This gear takes the motor's drive into the centre differential of a radio-controlled truck and also closes the differential's case. Measured along the axis from the differential's centre, the case's 32 mm rim and its gasket end at 10.6 mm, with holes for four 2.5 mm screws at ±9.6 mm both ways. A 10 x 19 x 5 mm bearing sits from 14.1 to 19.1 mm, and its inner ring is 12.9 mm across. A 6 mm output stem turns in the middle and needs a seal for oil, with a 6 x 1.5 mm O-ring. Inside the case, a 12 mm shim behind the stem's bevel gear bears on this gear at 10.6 mm. The motor pinion has 19 teeth of module 1.5 at 20 degrees, spans 3.1 to 14.1 mm, and runs 50.25 mm from the axis. The chassis lies 40 mm below the axis. The torque reaches 3.3 N m, grit can get into the mesh, and 10,000 gears are needed a year.

The centre distance and pinion fix 48 teeth: 1.5 x (19 + 48) / 2 = 50.25 mm. The tips are 75 mm across and clear the chassis by 2.5 mm. At 3.3 N m the teeth carry 91 N over a 10 mm face, which is light, so the hard surface is there for wear by grit.

I press and sinter the gear in steel, since 10,000 a year repays the die. The teeth are then induction hardened and the 10 mm bearing seat is ground. A 59 mm recess leaves a rim and a 4 mm web, which saves powder and mass. Inside it a shallow 32.2 mm recess fits over the case's rim.

The 12.5 mm shoulder stays within the bearing's inner ring. An 8.4 mm gland, 2 mm deep, squeezes the 1.5 mm O-ring to 1.2 mm on the stem. It is open toward the case, where the shim closes it. The four screw holes are drilled and countersunk, so the heads lie flush.

The model, in FreeCAD:

```python
"""Spur gear."""

import FreeCAD as App
import Part
from FreeCAD import Vector
from math import acos, atan2, cos, pi, radians, sin, tan

SIDES = (-1, 1)
LARGE_BEARING = (10, 12.9, 19)
SPUR_M = 1.5
SPUR_TEETH = 48
SPUR_W = 10
SPUR_RIM = 59
BACKLASH = 0.14
DIFF_D = 32
DIFF_IN = 10.6
DIFF_OUT = 13.6
DIFF_SEAT = 14.1
DIFF_END = 19.1
STEM_D = 6
STEM_GLAND = 8.4
GROOVE_W = 2
LID_HOLE, LID_SINK, LID_SCREWS = 2.7, 5.2, [(a * 9.6, b * 9.6) for a in SIDES for b in SIDES]


def tooth_gap(module, teeth, z0, z1):
    """Gap of an involute wheel, with a round root. It is centred on +x, with the pitch point at the origin."""
    r, pressure = module * teeth / 2, radians(20)
    base, root, tip = r * cos(pressure), r - 1.25 * module, r + 1.15 * module
    start = max(base, root + 0.4 * module)

    def flank(q):
        roll = acos(base / q)
        half = (pi / 2 + BACKLASH) / teeth - tan(pressure) + pressure + tan(roll) - roll
        return q * cos(half) - r, q * sin(half)

    # root corner, rounded with a radius of 0.3 module
    x, y = root - r, flank(start)[1] - 0.2 * (start - root)
    lean = atan2(flank(start)[1] - y, flank(start)[0] - x)
    corner = 0.3 * module
    back = corner * tan((pi / 2 - lean) / 2)
    middle = 3 * pi / 4 + lean / 2

    outline = [
        (x, y - back),
        (x + corner + corner * cos(middle), y - back + corner * sin(middle)),
        (x + back * cos(lean), y + back * sin(lean)),
        flank(start),
        flank((start + tip) / 2),
        flank(tip),
        (tip - r + module, 0),
    ]
    outline += [(u, -v) for u, v in reversed(outline[:-1])]
    p = [Vector(u, v, z0) for u, v in outline]
    curves = [
        Part.Arc(p[0], p[1], p[2]),
        Part.LineSegment(p[2], p[3]),
        Part.Arc(p[3], p[4], p[5]),
        Part.LineSegment(p[5], p[6]),
        Part.LineSegment(p[6], p[7]),
        Part.Arc(p[7], p[8], p[9]),
        Part.LineSegment(p[9], p[10]),
        Part.Arc(p[10], p[11], p[12]),
        Part.LineSegment(p[12], p[0]),
    ]
    wire = Part.Wire([c.toShape() for c in curves])
    return Part.Face(wire).extrude(Vector(0, 0, z1 - z0))


seat = LARGE_BEARING[0]
face = DIFF_OUT - SPUR_W

# blank and hub
hub = Part.makeCylinder(6.25, DIFF_SEAT - DIFF_IN, Vector(0, 0, DIFF_IN)).fuse(
    Part.makeCylinder(seat / 2, DIFF_END - DIFF_IN, Vector(0, 0, DIFF_IN))
)
gear = Part.makeCylinder(SPUR_M * (SPUR_TEETH + 2) / 2, SPUR_W, Vector(0, 0, face))
gear = gear.fuse(hub).removeSplitter()

# rim recess and stepped bore
for z, d in (
    (DIFF_IN - 1, SPUR_RIM),
    (DIFF_END, STEM_D + 0.1),
    (DIFF_IN + GROOVE_W, STEM_GLAND),
    (DIFF_IN, DIFF_D + 0.2),
):
    gear = gear.cut(Part.makeCylinder(d / 2, z))

# lid screws
for x, y in LID_SCREWS:
    gear = gear.cut(Part.makeCylinder(LID_HOLE / 2, DIFF_OUT, Vector(x, y, 0)))
    gear = gear.cut(Part.makeCone(0, LID_SINK / 2, LID_SINK / 2, Vector(x, y, DIFF_OUT - LID_SINK / 2)))
gear = gear.removeSplitter()

# teeth
gap = tooth_gap(SPUR_M, SPUR_TEETH, face, DIFF_OUT)
gap = gap.translated(Vector(SPUR_M * SPUR_TEETH / 2, 0, 0))
gaps = [
    gap.rotated(Vector(0, 0, 0), Vector(0, 0, 1), 360 * i / SPUR_TEETH)
    for i in range(SPUR_TEETH)
]

result = gear.cut(gaps)
Part.show(result)
```
